A robot vacuum has two side brushes that sweep dirt out of corners. Each is driven through two gear stages, and this part is the gearbox's lower half. 100,000 a year.

Datum: motor axis at x 0; z 0 on the chassis floor.
- The motor stands on a cover that closes the gearbox at z 12, and its pinion reaches down inside.
- An idler turns on a fixed 2 mm pin at x 17.5, whose lower end is at z 0.6.
- The output shaft, 8 mm across, is at x 35 and leaves downward through a 12.4 mm hole in the chassis floor, 2.4 mm thick.
- Both gears are 30.6 mm across.
- Two chassis bosses, 6.2 mm across and 12 mm high, stand at x −19 and 57.5. The cover is screwed down on them.
- A jammed brush puts about 10 N sideways on the output shaft.
- Hair and dust come from below.

The cover is already screwed to the chassis bosses, so this half needs no screws of its own. Its walls are 12 mm high, like the bosses, and the cover keeps it down on the floor. At equal heights that is no sure clamp: a wall moulded 0.1 mm short leaves 0.1 mm of play, so the ears, not friction, must hold it. Two ears with 6.4 mm holes slip over the bosses and keep it from turning.

The walls, 2 mm thick, wrap the gears with an inside radius of 16 mm, 0.7 mm clear of the teeth.

The output shaft runs straight in the plastic. The 2 mm floor alone would be a short bearing, so a collar, 12 mm across, continues it 2.4 mm down through the chassis. That gives 4.4 mm of length; 10 N on 8 × 4.4 mm is 0.3 MPa, easy for PA6. The collar also fills the hole in the chassis to within 0.2 mm a side. Hair fits into that gap, but nothing turns in it to draw hair up, and the gearbox's floor covers it from above. Fine hair can still creep up the shaft through its own gap, 0.1 mm a side, so the brush must come off for cleaning. The ears centre the gearbox, as they have only 0.1 mm a side on their bosses.

The idler's pin sits in a blind hole 1.4 mm deep, a press fit. The shape mirrors about the line of shafts, so one moulding fits either side.

CAD program (CadQuery, mm):

```python
"""Side gear case."""

import math
import cadquery as cq

WALL, THIN = 2.4, 2.0  # large and small mouldings
PLAY = 0.2
BOSS = 6.2
CASE_H = 12  # every gear case: floor 0 to 2, cover from 12
GEAR_PIN, GEAR_PIN_Z = 2, (0.6, 14.6)  # shut in between floor and cover
SIDE_STAGES = [(0.5, 10, 60, 0.4), (0.5, 10, 60, 0.4)]  # 36:1
JOURNAL = 8


def centres(stages):
    """How far each shaft of a train lies from its motor."""
    return [sum(m * (a + b) / 2 for m, a, b, _ in stages[:k]) for k in range(len(stages) + 1)]


def case_rounds(stages, inset=0.0):
    """Circles round the motor and the wheels of an upright gear case."""
    return [(0, 14.5 - inset)] + [(x, m * z / 2 + 3 - inset) for x, (m, _, z, _) in zip(centres(stages)[1:], stages)]


def case_ears(stages):
    rounds = case_rounds(stages)
    return [(-rounds[0][1] - 4.5, 0), (sum(rounds[-1]) + 4.5, 0)]


def hull(rounds, z=0):
    """A smooth outline round a row of three circles (x, radius) on the x axis."""
    a, b = [math.acos((r - q) / (x1 - x0)) for (x0, r), (x1, q) in zip(rounds, rounds[1:])]

    def on(k, angle):
        x, r = rounds[k]
        return x + r * math.cos(angle), r * math.sin(angle)

    return (
        cq.Workplane("XY", origin=(0, 0, z))
        .moveTo(*on(0, a))
        .threePointArc(on(0, math.pi), on(0, -a))
        .lineTo(*on(1, -a))
        .threePointArc(on(1, -(a + b) / 2), on(1, -b))
        .lineTo(*on(2, -b))
        .threePointArc(on(2, 0), on(2, b))
        .lineTo(*on(1, b))
        .threePointArc(on(1, (a + b) / 2), on(1, a))
        .close()
    )


shafts = centres(SIDE_STAGES)
ears = case_ears(SIDE_STAGES)
out = (shafts[-1], 0, 0)

# floor and walls
floor = hull(case_rounds(SIDE_STAGES)).extrude(THIN)
inside = hull(case_rounds(SIDE_STAGES, THIN), THIN).extrude(CASE_H - THIN, taper=-1)
walls = hull(case_rounds(SIDE_STAGES), THIN).extrude(CASE_H - THIN, taper=1).cut(inside)

# ears that slip over two bosses of the chassis
ear_plate = (
    cq.Workplane("XY", origin=((ears[0][0] + ears[1][0]) / 2, 0, 0))
    .box(ears[1][0] - ears[0][0] + 2 * 4.8, 2 * 4.8, THIN, centered=(True, True, False))
    .edges("|Z")
    .fillet(4.7)
)
ear_holes = cq.Workplane("XY").pushPoints(ears).circle((BOSS + PLAY) / 2).extrude(THIN)

# seat of the gear pin
pin_seat = (
    cq.Workplane("XY", origin=(shafts[1], 0, GEAR_PIN_Z[0]))
    .circle((GEAR_PIN - 0.03) / 2)
    .extrude(THIN - GEAR_PIN_Z[0])
)

# bearing of the output shaft, widening both ways from the underside of the floor
below = cq.Plane(origin=out, xDir=(1, 0, 0), normal=(0, 0, -1))
collar = cq.Workplane(below).circle(12 / 2).extrude(WALL, taper=1)
bore_below = cq.Workplane(below).circle((JOURNAL + PLAY) / 2).extrude(WALL, taper=-1)
bore_above = cq.Workplane("XY", origin=out).circle((JOURNAL + PLAY) / 2).extrude(THIN, taper=-1)

result = (
    floor.union(walls)
    .union(ear_plate)
    .cut(ear_holes)
    .cut(pin_seat)
    .cut(bore_above)
    .union(collar.cut(bore_below))
)
```
